- The link between a robot's tool flange and the holder of an ultrasound probe.
- Flange, at z = 0 and facing down: ISO 9409-1-50-4-M6, 63 mm across, four M6 threads on a 50 mm circle, a 31.5 H7 recess 6 mm deep, a 6 mm dowel hole at (0, 25). Any adapter must fit any flange, so register and dowel must hold their position to 0.02 mm.
- An electrical socket with a 10 mm hexagon sits in the middle of the recess and must stay accessible.
- Holder: hangs below, its two M4 screws coming up from underneath at (±14, -46). It is 64 mm wide, its front is at y = -66, and this part sits inside its top.
- Load: 27.3 N upward along the probe, at y = -24. The holder and probe weigh 1 kg.
- 120 pieces a year, wiped with disinfectant.

The holder's screws lie at y = -46, outside the 63 mm flange, so the part is a disc with a tongue. The tongue is 44 mm wide and ends at y = -55, inside the holder.

The load is slight: 27.3 N at 24 mm is 0.7 Nm. Thickness follows from the M6 heads instead. They are sunk 6.5 mm so that nothing stands out below, and 12 mm leaves 5.5 mm under them.

A spigot 4 mm high centres the part in the flange's recess, with 0.03 mm of play on the diameter. The dowel is pressed into the adapter and slides into the flange. A 16 mm hole through the middle clears the electrical socket. The holder's screws get M4 threads through the full thickness.

I mill it from 6061 plate in two set-ups. That holds register and dowel to 0.02 mm, which a printed or cast part would not do without machining. White paint then keeps the disinfectant off the aluminium. The 63 mm circle that lies against the flange, the spigot, the dowel's hole and the threads are masked, since paint would use up the 0.03 mm of play. The tongue's top is painted, because it reaches out from under the flange and gets wet.

CAD program (build123d, mm):

```python
"""Holder adapter."""

import math
from build123d import *

CLEAR = {2: 2.4, 2.5: 2.9, 3: 3.4, 4: 4.5, 5: 5.5, 6: 6.6, 8: 9, 10: 11, 12: 13.5}
SLIP = 0.015  # on the radius of the spigot, which is milled to g6 for the H7 recess
TIGHT = 0.02  # on the diameter of a dowel's hole


def broken(points):
    """An outline's corners; a third number at a corner is a chamfer of that size."""
    out = []
    for before, (r, z, *size), after in zip([points[-1], *points], points, [*points[1:], points[0]]):
        for far in (before, after) if size else (None,):
            way = size[0] / math.hypot(far[0] - r, far[1] - z) if size else 0
            out.append((r + (far[0] - r) * way, z + (far[1] - z) * way) if size else (r, z))
    return out


def half_section(points):
    """The face between the (radius, z) corners of a round shape."""
    return Face(Wire.make_polygon([(r, 0, z) for r, z in broken(points)]))


def polar(radius, angle, z=0):
    return (radius * math.cos(math.radians(angle)), radius * math.sin(math.radians(angle)), z)


def spaced(count, first=0):
    return [first + 360 * k / count for k in range(count)]


def holes(diameter, spots, z0, z1):
    """Cuts holes along z from z0 to z1 into the part in hand."""
    with Locations(*[(p[0], p[1], (z0 + z1) / 2) for p in spots]):
        Cylinder(diameter / 2, abs(z1 - z0), mode=Mode.SUBTRACT)


def circle(radius, angles):
    return [polar(radius, a) for a in angles]


FLANGE_R, TOOL_BOLT_R, TOOL_RECESS_R, TOOL_DOWEL = 31.5, 25, 15.75, 6  # ISO 9409-1-50-4-M6
TOOL_ANGLES, TOOL_DOWEL_ANGLE = spaced(4, 45), 90
ADAPTER, TONGUE_Y = 12, -55
HOLDER_SCREWS = [(-14, -46), (14, -46)]

with BuildPart() as part:
    with BuildSketch(Plane.XY.offset(-ADAPTER)) as outline:
        Circle(FLANGE_R)
        with Locations((0, TONGUE_Y / 2)):
            Rectangle(44, -TONGUE_Y)
        fillet(outline.vertices().filter_by_position(Axis.Y, TONGUE_Y, -10), 7)
    extrude(amount=ADAPTER)
    revolve(half_section([(0, 0), (TOOL_RECESS_R - SLIP, 0), (TOOL_RECESS_R - SLIP, 4, 0.5), (0, 4)]), Axis.Z)
    holes(16, [(0, 0)], -ADAPTER, 4)
    holes(CLEAR[6], circle(TOOL_BOLT_R, TOOL_ANGLES), -ADAPTER, 0)
    holes(10.5, circle(TOOL_BOLT_R, TOOL_ANGLES), -ADAPTER, 6.5 - ADAPTER)
    holes(TOOL_DOWEL - TIGHT, circle(TOOL_BOLT_R, [TOOL_DOWEL_ANGLE]), -ADAPTER, 0)
    holes(4, HOLDER_SCREWS, -ADAPTER, 0)

result = part.part
```
